This eye joins 13 mm webbing, folded round it and sewn, to the swivel post of a snap hook. The post is 6.6 mm across with a 0.2 mm root radius; measured back from its shoulder, a screw head 8.5 mm across begins at 5.7 mm and stands 2.7 mm into the eye. The eye turns all the way round without being clamped while it carries 150 N along the post, may reach 32 mm behind the shoulder, and must stay less than 1 mm ahead of it, where a thumb button passes. It is used outdoors, with bright plating of 0.04 mm a face, and 300,000 are made a year.

The strap wants a straight bar and smooth edges, so the eye is a D-ring of 4.3 mm round section. The bar leaves 12.8 mm behind the screw's head for the webbing.

Taken as a free-ended beam of 24 mm with the load spread over 13 mm, the bar sees 656 N·mm / 7.8 mm³ = 84 MPa. The flanks relieve it further. Die-cast zinc, with a yield near 220 MPa, carries that for short pulls.

The bar's straight part is 10.5 mm, so the webbing's edges ride 0.2 mm up the corners. Sharper corners would seat it flat but notch the ring.

The collar is 5.3 mm long, which leaves 0.4 mm of end play, or 0.3 mm once plated. Its hole is cored by a slide and widens from 6.9 to 7.1 mm towards the shoulder, with a chamfer that clears the post's root. The die parts in the ring's plane, where a round section needs no draft.

The model, in FreeCAD:

```python
"""Eye."""

import math
import FreeCAD as App
import Part
from FreeCAD import Vector

POST_L = 5.7
COLLAR_D, COLLAR_FACE_D, COLLAR_L, COLLAR_BLEND = 10.2, 7.7, 5.3, 0.4
HOLE_D, HOLE_DRAFT, HOLE_CHAMFER = 6.9, 1, 0.1
WIRE_D, RING_R, RING_Y, BAR_Y, CORNER_R = 4.3, 12, -14.1, -23.4, 5.5
END_PLAY = POST_L - COLLAR_L

X, Y, Z = Vector(1, 0, 0), Vector(0, 1, 0), Vector(0, 0, 1)


def tan(degrees):
    return math.tan(math.radians(degrees))


def collar_hole():
    """Tapered from the shoulder's side, where its mouth is chamfered to clear the post's root."""
    front, rear = -END_PLAY / 2, -POST_L + END_PLAY / 2
    mouth = HOLE_D / 2 + COLLAR_L * tan(HOLE_DRAFT)
    profile = Part.makePolygon([
        Vector(0, rear, 0),
        Vector(HOLE_D / 2, rear, 0),
        Vector(mouth, front - HOLE_CHAMFER, 0),
        Vector(mouth + HOLE_CHAMFER, front, 0),
        Vector(mouth + HOLE_CHAMFER, 1, 0),
        Vector(0, 1, 0),
        Vector(0, rear, 0),
    ])
    return Part.Face(profile).revolve(Vector(0, 0, 0), Y, 360)


# D-ring
corner_y = BAR_Y + CORNER_R
bar_x = math.sqrt((RING_R - CORNER_R) ** 2 - (corner_y - RING_Y) ** 2)  # where the bar meets its corners
ring_angle = math.degrees(math.atan2(corner_y - RING_Y, bar_x))  # where the corners meet the ring
path = Part.Wire([
    Part.makeLine(Vector(-bar_x, BAR_Y, 0), Vector(bar_x, BAR_Y, 0)),
    Part.makeCircle(CORNER_R, Vector(bar_x, corner_y, 0), Z, -90, ring_angle),
    Part.makeCircle(RING_R, Vector(0, RING_Y, 0), Z, ring_angle, 180 - ring_angle),
    Part.makeCircle(CORNER_R, Vector(-bar_x, corner_y, 0), Z, 180 - ring_angle, 270),
])
start = Vector(-bar_x, BAR_Y, 0)
wire_section = Part.makeCircle(WIRE_D / 2, start, X)
wire_section.rotate(start, X, -90)  # puts the seam on the inside of the ring
ring = path.makePipeShell([Part.Wire([wire_section])], True, False)

# Collar
face = COLLAR_FACE_D / 2
front, rear = -END_PLAY / 2, -END_PLAY / 2 - COLLAR_L
front_edge, rear_edge = Vector(face, front, 0), Vector(face, rear, 0)
belly = Vector(COLLAR_D / 2, (front + rear) / 2, 0)
collar_profile = Part.Wire([
    Part.makeLine(front_edge, Vector(0, front, 0)),
    Part.makeLine(Vector(0, front, 0), Vector(0, rear, 0)),
    Part.makeLine(Vector(0, rear, 0), rear_edge),
    Part.Arc(rear_edge, belly, front_edge).toShape(),
])
collar = Part.Face(collar_profile).revolve(Vector(0, 0, 0), Y, 360)

# The blend runs round the wire where it leaves the collar on either side
eye = ring.fuse(collar)
blend_edges = [e for e in eye.Edges if abs(e.CenterOfMass.x) > 3 and -4.5 < e.CenterOfMass.y < -1]
eye = eye.makeFillet(COLLAR_BLEND, blend_edges).cut(collar_hole())

result = eye
Part.show(result)
```
